Two of these insulators go in each meter box, left and right, 200,000 a year; one mould should do both. Each carries two live terminals on the box's earthed steel back. Datum: the back, and the middle of the line joining the two contacts.

The contacts are at y ±36.5. Their terminals are 23 wide, rest 38.5 above the back, and point outward at 45 degrees. A rib across each terminal's underside, 3 wide and 2 deep, lies 9 from the contact's axis. An M5 screw from behind, with a conical spring washer on a 15 mm flat one, clamps each contact with 2.2 kN. The back has M5 threads at y ±17.5.

Tightening a wire puts 5.6 N m on a terminal, and a contact may take 130 N of push if two blades meet first. Live metal needs 9.5 mm through air and 12.7 over surfaces to earth and to the other terminal, at 600 V. It runs warm for decades.

Clamping at 2.2 kN on warm plastic calls for a thermoset, so it is glass-filled polyester, compression moulded. The 15 mm washer spreads the load to about 14 MPa (2200 N over 153 mm²) on a floor 5 mm thick.

The jaw screws sit in rear hollows 33.5 deep, far from the steel back. The fixing screws stand in wells from the front, with 8 mm under their heads, so their earthed heads are about 27 mm below the terminals. Two ribs across the top, 1.5 high, lengthen the surface path between the terminals.

Grooves 3.3 wide take the terminals' ribs, and with them the wire screw's torque. Low ribs 23.6 apart centre each terminal. The outside has 3 degrees of draft, the two ribs across the top 0.6 and the holes 1, with no undercuts. The terminals' grooves are drawn with none; they need 1 degree, from 3.3 wide at the mouth to 3.2 at the floor, before the mould is cut. The two ends mirror each other, so the block turned half round fits the other side.

CAD program (CadQuery, mm):

```python
"""Block. The right-hand block; turned half round, it is the left one."""

import cadquery as cq

PITCH = 73  # ANSI C12.7 form 2S: upright blades 19 x 2.4
SPLAY = 45
BLOCK_H, BLOCK_DRAFT = 38.5, 3
BLOCK_HALF = [(-12, 47), (-2.5, 56.5), (6, 56.5), (18, 44.5), (18, 31.5), (12, 25.5)]
WELL_Y, WELL_D, POCKET = 17.5, 12.5, 10.5
WELL_FLOOR = 8
RIB, RIB_Y, RIB_H, CLEAR_D = (23.6, 2.6), 9, 1.5, 5.5
KEEPER, KEEPER_X, KEEPER_H = (6, 1.8), 4, 2
KEY, KEY_X = (3, 2), 9  # a rib under the lug, in a groove of the block, takes the wire screw's torque
JAW_FLOOR, HOLLOW_D = 5, 15.6  # the jaw screws sit deep in rear hollows, on a floor that settles 0.01 under the conical washer
LUG_W = 23  # width of the terminal
PLAY = 0.3
SEATS = [(0, PITCH / 2), (0, -PITCH / 2)]
WELLS = [(0, WELL_Y), (0, -WELL_Y)]

outline = [(x, -y) for x, y in BLOCK_HALF] + BLOCK_HALF[::-1]
base = cq.Sketch().polygon(outline + outline[:1]).vertices().fillet(3)
block = cq.Workplane("XY").placeSketch(base).extrude(BLOCK_H, taper=BLOCK_DRAFT)

# creepage ribs
ribs = (
    cq.Workplane("XY")
    .pushPoints([(0, RIB_Y), (0, -RIB_Y)])
    .rect(*RIB)
    .extrude(BLOCK_H + RIB_H, taper=0.6)
)
block = block.union(ribs)

for side in (1, -1):
    seat = cq.Workplane("XY", origin=(0, side * PITCH / 2, BLOCK_H)).transformed(
        rotate=(0, 0, side * SPLAY)
    )
    # ribs that centre the lugs
    keepers = (
        seat.center(KEEPER_X, 0)
        .rarray(1, LUG_W + KEEPER[1] + 2 * PLAY, 1, 2)
        .rect(*KEEPER)
        .extrude(KEEPER_H, taper=BLOCK_DRAFT)
    )
    groove = (
        seat.center(KEY_X, 0)
        .rect(KEY[0] + PLAY, 2 * LUG_W)
        .extrude(-(KEY[1] + PLAY))
    )
    block = block.union(keepers).cut(groove)

top = cq.Workplane("XY", origin=(0, 0, BLOCK_H))
pocket = top.rect(POCKET, POCKET).extrude(WELL_FLOOR - BLOCK_H, taper=1)
wells = top.pushPoints(WELLS).circle(WELL_D / 2).extrude(WELL_FLOOR - BLOCK_H, taper=1)
hollows = (
    cq.Workplane("XY", origin=(0, 0, BLOCK_H - JAW_FLOOR))
    .pushPoints(SEATS)
    .circle(HOLLOW_D / 2)
    .extrude(JAW_FLOOR - BLOCK_H, taper=-1)
)
block = block.cut(pocket).cut(wells).cut(hollows)

for places, height in ((SEATS, BLOCK_H), (WELLS, WELL_FLOOR)):
    holes = (
        cq.Workplane("XY", origin=(0, 0, height))
        .pushPoints(places)
        .circle(CLEAR_D / 2)
        .extrude(-height, taper=-1)
    )
    block = block.cut(holes)

result = block
```
